One gear is to serve three places in a robot vacuum: both wheel drives and the roller drive. That makes 300,000 a year.

It turns on a fixed 2 mm steel pin between two 4.4 mm thrust collars that stand 9.5 mm apart. Heights are from the lower collar.
- The motor's pinion drives it: nylon, 12 teeth, module 0.5, profile shift +0.3, teeth from 0.5 to 5.5 mm, 15 mm away.
- In the wheel drives it drives a nylon gear of 46 teeth, module 0.7, shift −0.3, from 5.5 to 9.4 mm, 20.3 mm away.
- In the roller drive it drives a nylon gear of 31 teeth, same module and shift, from 5.1 to 9.4 mm, 15.05 mm away.

The worst load is a jammed roller, which puts 33 N on the output teeth. Normal load is 6 N at about 2,200 rpm. The box is closed and lightly greased.

The centre distances settle the teeth: 2 × 15 / 0.5 − 12 = 48 for the wheel, and 2 × 20.3 / 0.7 − 46 = 12 for the pinion. Both output gears fit that pinion. Its profile shift of +0.3 thickens the roots of so few teeth and matches the mates' −0.3.

The gear is moulded in acetal, which runs well against nylon and on a plain steel pin. Wire-cut inserts form the teeth.

In a jam the pinion's teeth see about 33 / (4.3 × 0.7 × 0.3) = 37 MPa, and a fifth of that in normal running. Sharp corners between flanks and roots could nearly double the 37 MPa and so reach acetal's yield of about 65 MPa. The roots therefore have fillets of 0.15 mm in the pinion and 0.12 mm in the wheel, which leave a peak of about 1.5 × 37 = 56 MPa in a jam; these stay below the tips of the mating teeth.

The wheel is 3.5 mm wide and cored to a 1.8 mm web with a 1.6 mm rim, so that it shrinks evenly and stays round. The hub is 9.3 mm long, which leaves 0.2 mm of end play, and its 2.1 mm bore runs freely on the pin. The mould's gate lies in the pinion's face, outside the thrust collar.

The part in build123d (millimetres):

```python
"""First gear. z = 0 is the outside of the box's back plate; the lower collar's face lies at z = 2.5."""

import math
from build123d import *

THIN = 1.8
DRAFT = 0.6
CASE_PLATE = 2
CASE_DEPTH = 12.5
PIN_D = 2
FIRST_WHEEL, FIRST_PINION = (0.5, 48, -0.3), (0.7, 12, 0.3)
WHEEL_ROOT_R, PINION_ROOT_R = 0.12, 0.15  # fillets at the teeth's roots, below the tips of the mating teeth


def polar(r, angle, about=(0, 0)):
    return about[0] + r * math.cos(math.radians(angle)), about[1] + r * math.sin(math.radians(angle))


def tan(angle):
    return math.tan(math.radians(angle))


def discs(d, spots=((0, 0),)):
    with BuildSketch() as sketch:
        with Locations(*spots):
            Circle(d / 2)
    return sketch.sketch


def prism(sketch, start, end, taper=DRAFT, on=Plane.XY):
    """The sketch extruded from start to end along the plane's normal, narrowing on the way by the taper."""
    way = on.z_dir * math.copysign(1, end - start)
    solids = [Solid.extrude(face, way * abs(end - start)) for face in (on.offset(start) * sketch).faces()]
    if taper:
        sides = lambda solid: [face for face in solid.faces() if abs(face.normal_at().dot(way)) < 0.5]
        solids = [solid.draft(sides(solid), Plane(on.offset(start).origin, z_dir=way), taper) for solid in solids]
    return Part(solids)


def pad(sketch, start, end, taper=DRAFT, on=Plane.XY):
    add(prism(sketch, start, end, taper, on))


def pocket(sketch, start, end, taper=DRAFT, on=Plane.XY):
    add(prism(sketch, start, end, taper, on), mode=Mode.SUBTRACT)


def plate(sketch, start, end, on=Plane.XY):
    pad(sketch, start, end, 0, on)


def pierce(sketch, start, end, on=Plane.XY):
    pocket(sketch, start, end, 0, on)


def teeth(module, count, shift, root_r):
    """An involute spur gear, 20 degrees, with a tooth on +x, filleted roots and the backlash of a moulded gear."""
    pitch = module * count / 2
    base, tip, root = pitch * math.cos(math.radians(20)), pitch + module * (1 + shift), pitch - module * (1.25 - shift)
    involute = lambda angle: math.tan(angle) - angle
    half = lambda r: math.degrees((math.pi / 2 + 2 * shift * tan(20) - 0.12) / count + involute(math.radians(20)) - involute(math.acos(min(base / r, 1))))
    radii, edges = (root, pitch + module * shift, tip), []
    for k in range(count):
        up, down = ([polar(r, 360 * k / count + s * half(r)) for r in radii] for s in (-1, 1))
        edges += [Edge.make_three_point_arc(*up), Edge.make_line(up[2], down[2]), Edge.make_three_point_arc(*down[::-1]),
                  Edge.make_line(down[0], polar(root, 360 * (k + 1) / count - half(root)))]
    outline = Face(Wire(edges))
    corners = [corner for corner in outline.vertices() if math.hypot(corner.X, corner.Y) < root + 0.01]
    return Sketch([outline.fillet_2d(root_r, corners)])


def root_d(gear):
    return gear[0] * (gear[1] - 2.5 + 2 * gear[2])


HUB = (CASE_PLATE + 0.1, CASE_DEPTH - 0.1)  # the room between plate and cover
THRUST_H = 0.5
GEAR_ENDS = (HUB[0] + THRUST_H, HUB[1] - THRUST_H)
FIRST_W = (3.5, 7)
wheel = FIRST_WHEEL
wheel_w = FIRST_W
pinion = FIRST_PINION
pinion_w = (FIRST_W[1], GEAR_ENDS[1])

free_face, web = (wheel_w[1], wheel_w[0] + THIN) if pinion and pinion_w[0] < wheel_w[0] else (wheel_w[0], wheel_w[1] - THIN)
with BuildPart() as gear:
    plate(teeth(*wheel, WHEEL_ROOT_R), *wheel_w)
    pierce(discs(root_d(wheel) - 3.2), free_face, web)
    if pinion:
        plate(teeth(*pinion, PINION_ROOT_R), *pinion_w)
    for end in GEAR_ENDS:
        pad(discs(4.5), web, end)
    pierce(discs(PIN_D + 0.1), *GEAR_ENDS)

result = gear.part
```
